Needed, 300 a year: the right-hand wall of a hood that rides along a dispenser's bridge. The hood covers a vertical drive whose motor gets warm and must have air.

Coordinates: y back from the machine's front edge, z up from the bench. A bent sheet forms the hood's front and top, and this wall is welded against its edge. That sheet's outer line runs from (301, 457) up to (301, 768), then to (479, 795), with outside radii of 14 mm at the front corner and 3 mm at the rear one.

The wall screws to the side of a back plate, which ends at y = 375 and z = 457, by M3 screws at y = 370, z = 462 and 664.5. The fixed bridge starts at y = 382 and is 670 high; the wall passes it at up to 500 mm/s. The motor stands at y = 402 to 458, z = 689 to 745. Hands can touch the outside.

A flat wall is enough, since the bent sheet stiffens its front and top edges. I laser-cut it from 1.52 mm steel and coat it after welding.

The outline follows the bent sheet, with the same corner radii, so the weld has no step. Behind the back plate the wall must clear the bridge. It therefore ends at y = 375 up to z = 676, then steps back to y = 479. That leaves 7 mm in front of the bridge and 6 mm above it.

The vent is centred at (409, 730), beside the motor. It is a six-armed star of 35 mm radius, cut as slots 2.6 and 2 mm wide, too narrow for a finger. Laser cutting makes such a figure without a tool. Two 3.4 mm holes take the M3 screws. Long outer edges are broken by 0.2 mm, by brushing.

CAD program (CadQuery, mm):

```python
"""Right hood side."""

import math

import cadquery as cq

SIDES = (-1, 1)
SHEET = 1.52
BEND = 2 * SHEET
EDGE_BREAK = 0.2  # sheet that is too large to tumble is brushed at the bench, along its outline, vents and windows
CLEAR = {3: 3.4, 4: 4.5, 5: 5.5, 6: 6.6, 8: 9, 10: 11}
ALLOWANCE = 0.35  # a side, for coat and bending where one cover goes over another
BEAM_Y = 408.5
SADDLE_L = 100
SADDLE_TOP = 33.5
Z_PLATE_T = 10
Z_PLATE_Y = BEAM_Y - SADDLE_TOP - Z_PLATE_T
Z_PLATE_ZS = (457, 745)
HOOD_W, HOOD_YS, HOOD_STEP_Z, HOOD_TOP_ZS, HOOD_R = SADDLE_L + 2 * ALLOWANCE, (301, 479), 676, (768, 795), 12.5
VENT_Y, VENT_Z, VENT_R = 409, 730, 35

HOOD_SCREWS = [(Z_PLATE_Y + Z_PLATE_T / 2, z) for z in (462, 664.5)]
HOOD_LINE = [(HOOD_YS[1], HOOD_TOP_ZS[1]), (HOOD_YS[0], HOOD_TOP_ZS[0]), (HOOD_YS[0], Z_PLATE_ZS[0])]

back = Z_PLATE_Y + Z_PLATE_T
inside, middle = HOOD_W / 2, (HOOD_W + SHEET) / 2

panel = (
    cq.Workplane("YZ", origin=(inside, 0, 0))
    .polyline([*HOOD_LINE, (back, Z_PLATE_ZS[0]), (back, HOOD_STEP_Z), (HOOD_YS[1], HOOD_STEP_Z)])
    .close()
    .extrude(SHEET)
    .edges(cq.selectors.NearestToPointSelector((middle, *HOOD_LINE[1])))
    .fillet(HOOD_R + SHEET)
    .edges(cq.selectors.NearestToPointSelector((middle, *HOOD_LINE[0])))
    .fillet(BEND)
)

# snowflake vent: six arms with two twigs each
vent = (
    cq.Workplane("YZ", origin=(inside, VENT_Y, VENT_Z))
    .polarArray(VENT_R / 2 + 3.5, 0, 360, 6)
    .slot2D(VENT_R - 7, 2.6)
    .extrude(SHEET)
)
for s in SIDES:
    x = 19 + 5.5 * math.cos(math.radians(55))
    y = s * 5.5 * math.sin(math.radians(55))
    turn = math.degrees(math.atan2(y, x))
    vent = (
        vent.polarArray(math.hypot(x, y), turn, 360, 6)
        .slot2D(12, 2, s * 55 - turn)
        .extrude(SHEET)
    )

panel = panel.cut(vent).faces("|X").edges().chamfer(EDGE_BREAK)

screw_holes = (
    cq.Workplane("YZ", origin=(inside, 0, 0))
    .pushPoints(HOOD_SCREWS)
    .circle(CLEAR[3] / 2)
    .extrude(SHEET)
)

result = panel.cut(screw_holes)
```
